Please design the layer between a wearer's shoe and the metal plate he stands on. It must grip the shoe, cover the pressure sensors and keep rivet heads from the sole. Forty a year, for left and right feet.

The plate's edge is a taut line round three circles on its centre line, with x forward from the ankle: radius 45 mm at x -13, 57 mm at 138 and 42 mm at 180. In the arch it is set back from that line by up to 3 mm.

Rivet heads, 7 mm wide and 2.4 mm high, stand at (115, ±43), (141, ±43) and (208, 0), and on the outer side of the foot at (77, 43) and (95, 43). Sensor foil 0.4 mm thick lies on the plate, with 28 mm discs at x -40 and 180. The load is 1,000 N. Shoes may be damp.

Grip on damp shoes and a soft, even push on the sensors call for rubber sheet, cut by laser and glued to the plate.

It is 3 mm thick, so the 2.4 mm rivet heads stay 0.6 mm below the surface. Each head gets an 8 mm hole, 0.5 mm clear all round; without holes the sheet would ride up on the heads and take load off the sensors.

The edge follows the taut line, 280 mm long and 114 mm wide, and runs straight past the small set-back in the arch. No hole comes near the two sensor discs, so the rubber presses on their whole area.

The lead's rivets are on one side of each foot, but I cut their holes on both sides. The sheet is then symmetric and fits left or right.

CAD program (build123d, mm):

```python
"""Insole."""

import math
from build123d import *

WEB_T = 1.5
HEEL, TOE, HEEL_R, BALL_X, BALL_R, TOE_R = -58, 222, 45, 138, 57, 42
INSOLE_T = 3
INSTEP_X = 128
TUCK = 24
SOLE_TAIL = (86, 54, 64)
LEAD_RIVETS = (18, 43)


def sin(a):
    return math.sin(math.radians(a))


def cos(a):
    return math.cos(math.radians(a))


def corners(w, h, x=0, y=0):
    return [(x + i * w / 2, y + j * h / 2) for i in (-1, 1) for j in (-1, 1)]


def wrapped(circles):
    """The face inside a taut line round circles (x, y, r), taken anticlockwise."""
    pairs = list(zip(circles, [*circles[1:], circles[0]]))
    ways = [math.degrees(math.atan2(b[1] - a[1], b[0] - a[0]) - math.acos((a[2] - b[2]) / math.dist(a[:2], b[:2]))) for a, b in pairs]
    rim = lambda c, a: (c[0] + c[2] * cos(a), c[1] + c[2] * sin(a))
    with BuildSketch() as face:
        with BuildLine():
            for k, (a, b) in enumerate(pairs):
                ThreePointArc(rim(a, ways[k - 1]), rim(a, ways[k - 1] + (ways[k] - ways[k - 1]) % 360 / 2), rim(a, ways[k]))
                Line(rim(a, ways[k]), rim(b, ways[k]))
        make_face()
    return face.sketch


def raise_face(face, z0, z1, mode=Mode.ADD, plane=Plane.XY):
    extrude(plane.offset(z0) * face, z1 - z0, dir=plane.z_dir, mode=mode)


def pierced(face, *holes):
    """The face less round holes, each entry (diameter, points)."""
    with BuildSketch() as blank:
        add(face)
        for d, points in holes:
            with Locations(*points):
                Circle(d / 2, mode=Mode.SUBTRACT)
    return blank.sketch


INSTEP_HALF = BALL_R + 0.5
TOE_END = TOE + 0.5
LEAD_HOLES = corners(LEAD_RIVETS[0], 2 * LEAD_RIVETS[1], SOLE_TAIL[0])
TUCK_RIVET, RIVET_SPAN = 11, 26  # from a strap's end, and across the instep strap
RIVET_IN = WEB_T + TUCK - TUCK_RIVET
SOLE_RIVETS = [*corners(RIVET_SPAN, 2 * (INSTEP_HALF - RIVET_IN), INSTEP_X), (TOE_END - RIVET_IN, 0)]


def sole_outline():
    return wrapped([(HEEL + HEEL_R, 0, HEEL_R), (BALL_X, 0, BALL_R), (TOE - TOE_R, 0, TOE_R), (BALL_X, 0, BALL_R)])


blank = pierced(sole_outline(), (8, SOLE_RIVETS + LEAD_HOLES))
t = INSOLE_T

with BuildPart() as piece:
    raise_face(blank, 0, t)

result = piece.part
```
